One camera looks forward from under a plastic hump on the robot's roof. It needs a mount on the roof plate, so that the hump carries nothing.

Take the roof's upper face as z = 0 and the lens's tip as y = 0, with y rearward. The lens's axis must lie at z = 31 on the centre line, where a soft sleeve seals it in the hump. The camera's body is 24 mm square and its back is 42.4 mm behind the tip. It has two M3 threads in the back, 16 mm apart on a level line, and a 3 mm lead that leaves the middle of the back. The roof offers two M4 nuts, 18 mm apart, at y = 59.4.

The camera weighs 38 g. It is shaken by paving but stays dry. 1,000 brackets a year.

A 38 g camera asks for stiffness, not strength, and both faces it joins are flat. An angle bent from 1.9 mm 5052 sheet is enough. It is 34 mm wide, so there is metal beside the camera's body and round both pairs of screws.

The upright stands directly behind the camera, rises to 41 mm and takes the two M3 screws from the back. A 7 mm hole between them passes the lead. The foot runs 25 mm rearward, away from the camera, so a key reaches its M4 screws from above. They sit 17 mm behind the upright's front face, which keeps their heads off the bend.

The 4.5 mm holes in the foot let the camera shift 0.25 mm to either side, and the 3.4 mm holes in the upright let it shift 0.2 mm up or down, to set the lens at z = 31 on the centre line. All four screws are tightened before the hump goes on and covers them; the soft sleeve takes up what is left. The bracket is tumbled to take off sharp edges near the lead, and stays bare.

The model, in OpenSCAD:

```openscad
// Camera bracket, in the robot's coordinates: the roof's upper face lies at z = 629.9 and the lens's tip at y = -376.

$fn = 96;

THIN = 1.9;
CLEAR_M3 = 3.4;
CLEAR_M4 = 4.5;
CAMERA = [24, 16, 14];
CAMERA_SCREW = 8;
FACE_BARREL = 26.4;
HUMP_CAMERA = [-376, 661];  // y, z
ROOF_UNDER = 628;
ROOF_TOP = ROOF_UNDER + THIN;
BRACKET_Y = HUMP_CAMERA[0] + CAMERA[1] + FACE_BARREL;
BRACKET_SCREWS = [for (s = [-1, 1]) [s * 9, BRACKET_Y + 17, ROOF_TOP]];
HUMP_CAMERA_SCREWS = [for (s = [-1, 1]) [s * CAMERA_SCREW, BRACKET_Y, HUMP_CAMERA[1]]];

WIDTH = 34;
FOOT = 25;
BRACKET_TOP = HUMP_CAMERA[1] + 10;

function arc(centre, r, start, end, steps = $fn / 4) =
    [for (i = [0 : steps])
        let (a = start + (end - start) * i / steps)
        centre + r * [cos(a), sin(a)]];

// The section of the bent sheet, in (y, z): the inside radius is one thickness.
module strip(t) {
    bend = [BRACKET_Y + 2 * t, ROOF_TOP + 2 * t];
    polygon(concat(
        [[BRACKET_Y, BRACKET_TOP]],
        arc(bend, 2 * t, 180, 270),
        [[BRACKET_Y + FOOT, ROOF_TOP], [BRACKET_Y + FOOT, ROOF_TOP + t]],
        arc(bend, t, 270, 180),
        [[BRACKET_Y + t, BRACKET_TOP]]
    ));
}

// Holes through the sheet that lies at these points.
module punch(points, turn, d, reach = 4) {
    for (p = points)
        translate(p)
            rotate(turn)
                cylinder(h = 2 * reach, d = d, center = true);
}

difference() {
    rotate([90, 0, 90])
        linear_extrude(height = WIDTH, center = true)
            strip(THIN);

    punch(HUMP_CAMERA_SCREWS, [90, 0, 0], CLEAR_M3);
    punch([[0, BRACKET_Y, HUMP_CAMERA[1]]], [90, 0, 0], 7);
    punch(BRACKET_SCREWS, [0, 0, 0], CLEAR_M4);
}
```
